Motor and vacuum pump stand in line, joined by a coupling with a fan on it. This part carries the motor on the pump housing and encloses the coupling. Positions are from the shaft axis (x right, y up), in mm.
- Housing: rear outline 159 wide, from y −81 to 95. M6 threads at (±28, 86) and (±28, −72); hollow dowels, 8 across and 6 proud, at (−28, 86) and (28, −72).
- Motor: IEC 80 B14, spigot 80, four M6 on a 100 circle at 45°. Its face stands 26 behind the housing.
- The motor weighs 10 kg, centred 63 behind its face, with no other support. Torque: 3.6 N·m.
- The fan, 112 across, blows out at both sides. A 12 mm test finger must not reach it.
- A sliding handle needs backing at x ±55, y 64 to 95.
- Hood tongues, 5 wide and 3 high, enter at (±56, 58.5).
- 4,000 a year; about 70 °C.

The shafts must stay in line, so the 80 mm spigot bore and the two dowel holes are milled from the same open side. The load is modest: 98 N × (63 + 26) mm = 8.7 N·m, or 55 N on the upper pair of screws, 158 mm above the lower pair.

At 4,000 a year a die pays for this hollow body. It is cast in A380 as a box 26 mm deep, open to the housing, with 4 mm walls, a 6 mm plate toward the motor, and draft inside and out.

Each side has four vents, 19 mm long. They run out into the open front edge, so the die forms them without slides, and the housing closes them. At up to 12.2 mm high they would let a 12 mm finger in, so a bar about 9 mm high stands behind each; this is to be tested. Two ribs back the handle. Holes of 6.2 mm take the hood's tongues.

The model, in build123d:

```python
"""Motor flange."""

from collections import namedtuple
from math import cos, radians, sin, tan
from build123d import *

Holes = namedtuple("Holes", "kind d depth points level out pitch", defaults=("+Z", 0))
Groove = namedtuple("Groove", "width depth start end level out", defaults=("+Z",))
Band = namedtuple("Band", "corners level out")  # an O-ring's groove round clockwise (x, y, radius) corners
WAYS = {"+X": (1, 0, 0), "-X": (-1, 0, 0), "+Y": (0, 1, 0), "-Y": (0, -1, 0), "+Z": (0, 0, 1), "-Z": (0, 0, -1)}
COARSE = {4: 0.7, 5: 0.8, 6: 1, 8: 1.25}
UP, DOWN = (Align.CENTER, Align.CENTER, Align.MIN), (Align.CENTER, Align.CENTER, Align.MAX)
CUT = Mode.SUBTRACT
RING_W = 2.5
RING_DEPTH = 1.5
SEAT_LEAD = 0.8
SEAT_ANGLE = 30
HALF = 67
TOP = 95
DRAFT = 0.6
HOUSING_BOTTOM = -81
BULGE = 80.5
LEAN = 6.5
FLANGE_L, FLANGE_PLATE, VENT_H, VENT_PITCH, VENT_L = 26, 6, 12.2, 15, 19
RAIL_X = 28
FLANGE_SCREWS = [(-RAIL_X, 86), (RAIL_X, 86), (RAIL_X, -72), (-RAIL_X, -72)]
SLEEVES, SLEEVE_D, SLEEVE_L = FLANGE_SCREWS[::2], 8, 12  # hollow dowels that centre the motor flange
MOTOR_SPIGOT = 80
MOTOR_CIRCLE = 100
MOTOR_SCREWS = [(MOTOR_CIRCLE / 2 * cos(radians(a)), MOTOR_CIRCLE / 2 * sin(radians(a))) for a in range(45, 360, 90)]
SEAM = 57
TONGUES = [(-56, SEAM + 1.5), (56, SEAM + 1.5)]
FLANGE_CUTS = [Holes("bore", MOTOR_SPIGOT, FLANGE_PLATE + 1, [(0, 0)], FLANGE_PLATE), Holes("ream", SLEEVE_D, SLEEVE_L / 2 + 0.5, SLEEVES, FLANGE_L),
               Holes("drill", 6.6, FLANGE_PLATE + 1, MOTOR_SCREWS, 0, "-Z"), Holes("drill", 6.6, FLANGE_L + 1, FLANGE_SCREWS, 0, "-Z"),
               Holes("drill", 6.2, FLANGE_PLATE + 1, TONGUES, 0, "-Z")]


def spot(point, level, out):
    """A point of a face, in space."""
    k = "XYZ".index(out[1])
    return Vector(*point[:k], level, *point[k:])


def pilot(h):
    """Diameter and depth of the hole that is drilled first."""
    pitch = h.pitch or COARSE.get(h.d, 0)
    return {"tap": (round(h.d - pitch, 2), h.depth + 2 * pitch), "ream": (h.d - 0.2, h.depth + 1)}.get(h.kind, (h.d, h.depth))


def machine(cuts):
    """Cuts holes and grooves into the part that is being built."""
    for c in cuts:
        if isinstance(c, Band):
            add(Pos(0, 0, c.level) * swept(c.corners, Face.make_rect(2 * RING_DEPTH, RING_W)), mode=CUT)
            continue
        if isinstance(c, Groove):
            a, b = Vector(c.start), Vector(c.end)
            with BuildSketch(Plane.XY.offset(c.level)) as slot:
                SlotCenterPoint((a + b) / 2, b, c.width)
            extrude(slot.sketch, -c.depth * WAYS[c.out][2], mode=CUT)
            continue
        with Locations(*[Plane(spot(p, c.level, c.out), z_dir=WAYS[c.out]) for p in c.points]):
            if c.kind == "ring":
                add(Pos(0, 0, -c.depth) * ring(c.d - 2 * RING_W, c.d, c.depth), mode=CUT)
            else:
                for d, depth in {(c.d, c.depth), pilot(c)}:
                    Cylinder(d / 2, depth, align=DOWN, mode=CUT)
            if c.kind == "seat":
                Cone(c.d / 2, c.d / 2 + SEAT_LEAD * tan(radians(SEAT_ANGLE)), SEAT_LEAD, align=DOWN, mode=CUT)


def rounded(w, h, r, *places):
    with BuildSketch() as s, Locations(*places or [(0, 0)]):
        RectangleRounded(w, h, r)
    return s.sketch


def cornered(corners):
    """A face within clockwise (x, y, radius) corners."""
    with BuildSketch() as s:
        Polygon(*[c[:2] for c in corners[::-1]], align=None)
        for x, y, r in corners:
            fillet(s.vertices().sort_by_distance((x, y, 0))[0], r)
    return s.sketch


def swept(corners, section):
    """A section led once round an outline."""
    path = cornered(corners).wire()
    with BuildPart() as p:
        sweep(Plane(path @ 0, (0, 0, 1), path % 0) * section, path)
    return p.part


def barrel(half, bottom, top, r, lean=LEAN, widest=0, crown=150):
    """An outline whose sides lean in above and below its widest line."""
    side = [(half - abs(y - widest) * tan(radians(lean)), y) for y in (bottom, widest, top)]
    with BuildSketch() as s:
        Polygon(*side, *[(-x, y) for x, y in side[::-1]], align=None)
        fillet([v for v in s.vertices() if abs(v.Y - widest) > 1], r)
        if crown:
            fillet([v for v in s.vertices() if abs(v.Y - widest) < 1], crown)
    return s.sketch


def drafted(outline, z0, z1, angle=DRAFT, edge=0, plane=Plane.XY):
    """Each face of an outline drawn from z0 to z1, narrowing by the draft angle, its far edge rounded."""
    solids, axis = [], Axis(plane.origin, plane.z_dir * (z1 - z0))
    for face in outline.faces():
        with BuildPart() as p:
            extrude(plane.offset(z0) * face, abs(z1 - z0), dir=axis.direction)
            draft(p.faces().sort_by(axis)[1:-1], Plane(plane.offset(z0).origin, z_dir=axis.direction), angle)
            if edge:
                fillet(p.faces().sort_by(axis)[-1].edges(), edge)
        solids += p.solids()
    return solids


def ring(bore, outside, length):
    with BuildPart() as p:
        Cylinder(outside / 2, length, align=UP)
        Hole(bore / 2)
    return p.part


def flange_casting():
    with BuildPart() as room:  # screw bosses, and ribs that guide the handle
        add(drafted(barrel(BULGE - 4, HOUSING_BOTTOM + 4, TOP - 4, 9), FLANGE_L, FLANGE_PLATE, 2, 0.9))
        add(drafted(rounded(13, 24, 6, *[(x, y + (5.5 if y > 0 else -5.5)) for x, y in FLANGE_SCREWS]), 1, FLANGE_L + 1, 2), mode=CUT)
        add(drafted(rounded(4, 32, 1.5, (-55, 80), (55, 80)), 1, FLANGE_L + 1, 2), mode=CUT)
    with BuildPart() as p:
        add(drafted(barrel(BULGE, HOUSING_BOTTOM, TOP, 13), FLANGE_L, 0, 1, 2))
        add(room.part, mode=CUT)
        with BuildSketch(Plane.YZ), Locations((0, FLANGE_L - VENT_L)), GridLocations(VENT_PITCH, 1, 4, 1):
            Polygon((0.5 - VENT_H / 2, 0), (VENT_H / 2 - 0.5, 0), (VENT_H / 2, VENT_L + 1), (-VENT_H / 2, VENT_L + 1), align=None)
        extrude(amount=BULGE, both=True, mode=CUT)
        bars = [(x, (k - 1.5) * VENT_PITCH) for x in (-HALF, HALF) for k in range(4)]
        add(drafted(rounded(4, 9.5, 1.5, *bars), 1, FLANGE_L, 1.5))  # finger guard behind the vents
    return p.part


with BuildPart() as p:
    add(flange_casting())
    machine(FLANGE_CUTS)

result = p.part
```
